The side rings of a rover wheel are made in segments. At each joint between two segments a small part must bridge the gap and tie the ring to the wheel's web.

Measured from the axle, with the joint as centreline:
- Ring: 2 mm sheet from 190 to 225 mm radius. Each segment has one 4 mm rivet hole, 208 mm out and 11 mm from the joint.
- Two M5 standoffs from the web end flush with the ring's outer face, 182 mm out, 11 mm either side of the joint.
- Nothing may reach beyond 225 mm.
- Side load at the ring's edge: 330 N, either way.
- Stones and abrasive soil strike it.

We need 256 a year.

Four holes in one plane make this a flat plate, and with 256 a year a laser cuts it complete, holes included. Tumbling then breaks the edges.

The load bends it where the standoff screws hold it. From there to the ring's edge is 43 mm, so the moment is 330 x 43 = 14.2 N m. Across the two screw holes 29 mm of the 40 mm width is left. At 4 mm thick that gives 77 mm³ and 184 MPa. 6061-T6 yields at about 276 MPa, so it holds; at 3 mm the stress would be 326 MPa.

The outer end stops at 223 mm, inside the wheel's radius, with 4 mm corners. At the inner end two rounded ears surround the screws, with a notch between them.

The part in CadQuery (millimetres):

```python
"""Rim bracket."""

import math
import cadquery as cq

CLEAR = {3: 3.4, 4: 4.5, 5: 5.5, 6: 6.6, 8: 9}
RIVET_HOLE = 4.2
WHEEL_R = 225
BRACKET_T = 4
BRACKET_W = 40
SPACER_R = 182
RIM_RIVET_R = 208
BRACKET_PITCH = 11
SIDES = (-1, 1)


def belt(*circles):
    """An outline drawn anticlockwise round circles (x, y, radius); a negative radius is a hollow."""
    runs = []
    for (x0, y0, r0), (x1, y1, r1) in zip(circles, circles[1:] + circles[:1]):
        heading = math.atan2(y1 - y0, x1 - x0) - math.asin((r1 - r0) / math.hypot(x1 - x0, y1 - y0))
        dx, dy = math.sin(heading), -math.cos(heading)
        runs.append(((x0 + dx * r0, y0 + dy * r0), (x1 + dx * r1, y1 + dy * r1)))
    outline = cq.Workplane("XY").moveTo(*runs[0][0])
    for (_, end), (following, _) in zip(runs, runs[1:] + runs[:1]):
        outline = outline.lineTo(*end).tangentArcPoint(following, relative=False)
    return outline.close()


def bracket_holes(r):
    return [(r, side * BRACKET_PITCH) for side in SIDES]


ear, tip = BRACKET_W / 2 - BRACKET_PITCH, WHEEL_R - 6
result = (
    belt(
        (SPACER_R, -BRACKET_PITCH, ear),
        (tip, -BRACKET_W / 2 + 4, 4),
        (tip, BRACKET_W / 2 - 4, 4),
        (SPACER_R, BRACKET_PITCH, ear),
        (SPACER_R - 7, 0, -3.5),
    )
    .extrude(BRACKET_T)
    .faces(">Z")
    .workplane(origin=(0, 0, 0))
    .pushPoints(bracket_holes(SPACER_R))
    .hole(CLEAR[5])
    .faces(">Z")
    .workplane(origin=(0, 0, 0))
    .pushPoints(bracket_holes(RIM_RIVET_R))
    .hole(RIVET_HOLE)
)
```
